Needed: an axial propeller for a small water pump that both filters and drives a pool robot. It should move 100 L/min against 4 kPa at 4,400 rpm, for 0.042 N m. The motor can reach 0.12 N m if something jams.

It runs in a round duct with a bore of 45.3 mm. The shaft is 3.175 mm, with a flat that leaves 2.8 mm. Datum is the propeller's motor-side end. The flat starts 3 mm from there and runs to the shaft's tip. An E-clip, 0.6 mm thick, sits in a groove 11.2 mm from the datum. Seen from its tip, the shaft turns clockwise. Water leaves away from the motor, so the thrust pushes the propeller toward it.

The water is filtered to 0.18 mm and chlorinated. It must come off for service without a puller. 60,000 a year.

Start with the pitch. At 73 rev/s a 28 mm pitch advances 2.05 m/s; through the ring between hub and tip, 1,420 mm², that is 175 L/min without slip. The 4 kPa may cost 43% of it.

The diameter is 43.5 mm, which leaves 0.9 mm to the duct. Three blades, 1.3 mm thick, widen from the 9 mm hub to the tip and flatten outward to keep the pitch constant. They do not overlap in the axial view, so two mould halves pull straight apart, parted along the blades' middle.

The hub is 11 mm long. Its bore is round for the first 3 mm, then D-shaped; that step bears on the end of the shaft's flat and takes the thrust. The clip only keeps it on. At 0.12 N m the flat carries about 170 N over 8 mm², a mean of 21 MPa and about twice that at the flat's edge, which acetal stands for a moment. A slip fit lets it come off by hand.

CAD program (CadQuery, mm):

```python
"""Propeller. The shaft's flat drives it; its thrust bears on the flat's end, and an E-clip keeps it on."""

import math
import cadquery as cq

SHAFT = 3.175
SHAFT_FLAT = 2.8
PROP_D, PROP_PITCH, PROP_HUB, PROP_LENGTH, PROP_STEP, BLADES, BLADE_Z, BLADE_THICK = 43.5, 28, 9, 11, 3, 3, 7.7, 1.3
BLADE_CHORDS = [(3, 6), (9, 11), (15, 16), (23, 19)]  # radius, chord


def tan(degrees):
    return math.tan(math.radians(degrees))


def blade_sections(thick):
    """Sections of a blade from root to tip, each at the angle that gives the pitch."""
    wires = []
    for r, chord in BLADE_CHORDS:
        angle = math.atan2(PROP_PITCH, 2 * math.pi * max(r, PROP_HUB / 2))
        run = chord / 2 * math.cos(angle)
        rise, half = run * math.tan(angle), thick / 2 / math.cos(angle)
        points = [
            (r, -run, BLADE_Z - rise + half),
            (r, run, BLADE_Z + rise + half),
            (r, run, BLADE_Z + rise - half),
            (r, -run, BLADE_Z - rise - half),
        ]
        wires.append(cq.Wire.makePolygon([cq.Vector(*p) for p in points], close=True))
    return cq.Workplane(obj=cq.Solid.makeLoft(wires))


r, bore = PROP_HUB / 2, SHAFT + 0.13

blade = blade_sections(BLADE_THICK).intersect(
    cq.Workplane("XY").circle(PROP_D / 2).extrude(PROP_LENGTH + 2)
)

propeller = (
    cq.Workplane("XZ")
    .polyline([(0, 0), (r - 0.2, 0), (r, BLADE_Z - 4), (r - 0.1, PROP_LENGTH), (0, PROP_LENGTH)])
    .close()
    .revolve(360, (0, 0, 0), (0, 1, 0))
)
for k in range(BLADES):
    propeller = propeller.union(blade.rotate((0, 0, 0), (0, 0, 1), k * 360 / BLADES))

flat = (
    cq.Workplane("XY")
    .box(SHAFT, 2 * SHAFT, PROP_LENGTH, centered=(False, True, False))
    .translate((SHAFT_FLAT - SHAFT / 2 + 0.05, 0, 0))
)
shaft_hole = cq.Workplane("XY").circle(bore / 2).extrude(PROP_LENGTH).cut(flat)
step_d = bore + 0.4
step = cq.Workplane(obj=cq.Solid.makeCone(step_d / 2, step_d / 2 - PROP_STEP * tan(3), PROP_STEP))

result = propeller.cut(shaft_hole).cut(step)
```
